A servo motor drives a robot's waist through one pair of spur gears. This part is the small gear on the motor's shaft. Distances run down from the motor's face.

- Shaft: Ø22, ends at 40 mm, key 6 × 6 × 20 centred at 26 mm, M6 thread in its end.
- Mating wheel: 65 teeth, module 2, 20°, profile shift −0.25, centre distance 85 mm, faces at 72 and 88 mm.
- Ratio 3.25:1.
- A ball bearing 35 × 62 × 14 sits from 53 to 67 mm and steadies the gear; its outer ring floats in the housing.
- The whole must pass down through a Ø62 bore with the motor.
- Peak torque 21 N m, reversing; runs in grease at up to 3,000 rpm.
- 150 a year.

The ratio fixes 20 teeth, and a shift of +0.25 matches the wheel and thickens their roots. The tip is Ø45, which passes the Ø62 bore. The teeth are 23 mm long, so they overlap the 16 mm wheel at both ends. At 21 N m the tangential force is 21/0.020 = 1,050 N, or about 100 MPa at the tooth root.

The wheel sits well below the shaft's end, so the gear is a sleeve: a keyed bore above and the teeth beyond it. A long M6 screw comes up through the toothed end and draws the sleeve onto the shaft.

The bearing's journal lies directly above the teeth, whose ends form its shoulder. A groove of Ø33 takes a circlip on the other side. The hub above is also Ø33, so the bearing slides over it.

Case-hardening steel gives hard flanks on a tough core. Bore and journal are ground last. A relief at the bore's end lets broach and wheel run out.

The model, in CadQuery:

```python
"""Waist pinion.

z = 0 is the motor's face and z points up, so the brief's distances are negative here.
Only WAIST_MOTOR_Z, PINION_BEARING_Z and the reducer's seat are heights above the housing's underside.
"""

import math
import cadquery as cq

CLEAR = {3: 3.4, 4: 4.5, 5: 5.5, 6: 6.6, 8: 9, 10: 11, 12: 13.5}
COUNTERBORE = {4: 8, 5: 10, 6: 11, 8: 15, 10: 18, 12: 20}
SLEEVE_GAP = 8
ARM_MOTOR_SHAFT, ARM_MOTOR_SHAFT_L, ARM_MOTOR_KEY = 22, 40, 6  # 110 mm servo frame
WAIST_REDUCER_SEAT = 13
BEARING_FIT = -0.012
GEAR_MODULE = 2
PINION_TEETH = 20
PINION_SHIFT = 0.25
BACKLASH = 0.1
WAIST_MOTOR_Z = 113
PINION_BEARING = (35, 62, 14)
PINION_BEARING_Z = 46
CIRCLIP_GROOVE = (33, 1.6, 3.4)


def polar(r, angle):
    return r * math.cos(math.radians(angle)), r * math.sin(math.radians(angle))


PINION_Z = (WAIST_REDUCER_SEAT + 10 - WAIST_MOTOR_Z, PINION_BEARING_Z - WAIST_MOTOR_Z)  # from the motor's face
CIRCLIP_Z = PINION_Z[1] + PINION_BEARING[2]
JOURNAL_R, JOURNAL_END = (PINION_BEARING[0] - BEARING_FIT) / 2, CIRCLIP_Z + sum(CIRCLIP_GROOVE[1:])  # k5
PINION_WEB, PINION_HUB, PINION_KEYWAY, PINION_RELIEF = 28, 33, 13.8, (28.5, 3)  # the keyway is to DIN 6885, from the axis; broach and wheel run out in the relief


def gear_outline(plane, teeth, shift):
    """Involute teeth of 20 degrees, with a tooth on +x."""
    pitch = GEAR_MODULE * teeth / 2
    base, tip, root = pitch * math.cos(math.radians(20)), pitch + (1 + shift) * GEAR_MODULE, pitch - (1.25 - shift) * GEAR_MODULE
    involute = lambda r: math.degrees(math.sqrt((r / base) ** 2 - 1) - math.acos(base / r))
    half = lambda r: 90 / teeth + math.degrees((shift * GEAR_MODULE * math.tan(math.radians(20)) - BACKLASH / 2) / pitch) + involute(pitch) - involute(max(r, base))
    foot = root + 0.38 * GEAR_MODULE
    flank = [(r, half(r)) for r in (foot + (tip - foot) * k / 5 for k in range(6))]
    heel = half(foot) + math.degrees(0.3 * GEAR_MODULE / root)
    fillet_mid = root + 0.12 * GEAR_MODULE, 0.7 * half(foot) + 0.3 * heel
    gear = plane.moveTo(*polar(root, -heel))
    for k in range(teeth):
        at = lambda r, angle: polar(r, 360 * k / teeth + angle)
        gear = (
            gear.threePointArc(at(fillet_mid[0], -fillet_mid[1]), at(foot, -half(foot)))
            .spline([at(r, -a) for r, a in flank[1:]], includeCurrent=True)
            .threePointArc(at(tip, 0), at(tip, half(tip)))
            .spline([at(r, a) for r, a in flank[-2::-1]], includeCurrent=True)
            .threePointArc(at(*fillet_mid), at(root, heel))
            .lineTo(*at(root, 360 / teeth - heel))
        )
    return gear.close()


def spun(profile):
    """Revolves a profile (radius, z) about the z axis."""
    return cq.Workplane("XZ").polyline(profile).close().revolve(360, (0, 0, 0), (0, 1, 0))


def shaft_profile():
    z1, hub, groove = PINION_Z[1], PINION_HUB / 2, CIRCLIP_GROOVE[0] / 2
    groove_end = CIRCLIP_Z + CIRCLIP_GROOVE[1]
    return [(0, z1), (JOURNAL_R, z1), (JOURNAL_R, CIRCLIP_Z), (groove, CIRCLIP_Z), (groove, groove_end), (JOURNAL_R, groove_end),
            (JOURNAL_R, JOURNAL_END), (hub, JOURNAL_END + 3), (hub, -SLEEVE_GAP), (0, -SLEEVE_GAP)]


def bore_profile():
    z0, bore, end = PINION_Z[0], ARM_MOTOR_SHAFT / 2, -ARM_MOTOR_SHAFT_L
    relief, relief_end = PINION_RELIEF[0] / 2, end + PINION_RELIEF[1]
    return [(0, z0), (COUNTERBORE[6] / 2, z0), (COUNTERBORE[6] / 2, end - PINION_WEB), (CLEAR[6] / 2, end - PINION_WEB), (CLEAR[6] / 2, end),
            (relief, end), (relief, relief_end), (bore, relief_end), (bore, -SLEEVE_GAP - 0.5), (bore + 0.5, -SLEEVE_GAP), (0, -SLEEVE_GAP)]


keyway = (
    cq.Workplane("XY", origin=(0, 0, -ARM_MOTOR_SHAFT_L))
    .box(PINION_KEYWAY, ARM_MOTOR_KEY, ARM_MOTOR_SHAFT_L - SLEEVE_GAP, centered=(False, True, False))
)

pinion = (
    gear_outline(cq.Workplane("XY", origin=(0, 0, PINION_Z[0])), PINION_TEETH, PINION_SHIFT)
    .extrude(PINION_Z[1] - PINION_Z[0])
    .union(spun(shaft_profile()))
    .cut(spun(bore_profile()))
    .cut(keyway)
)

result = pinion
```
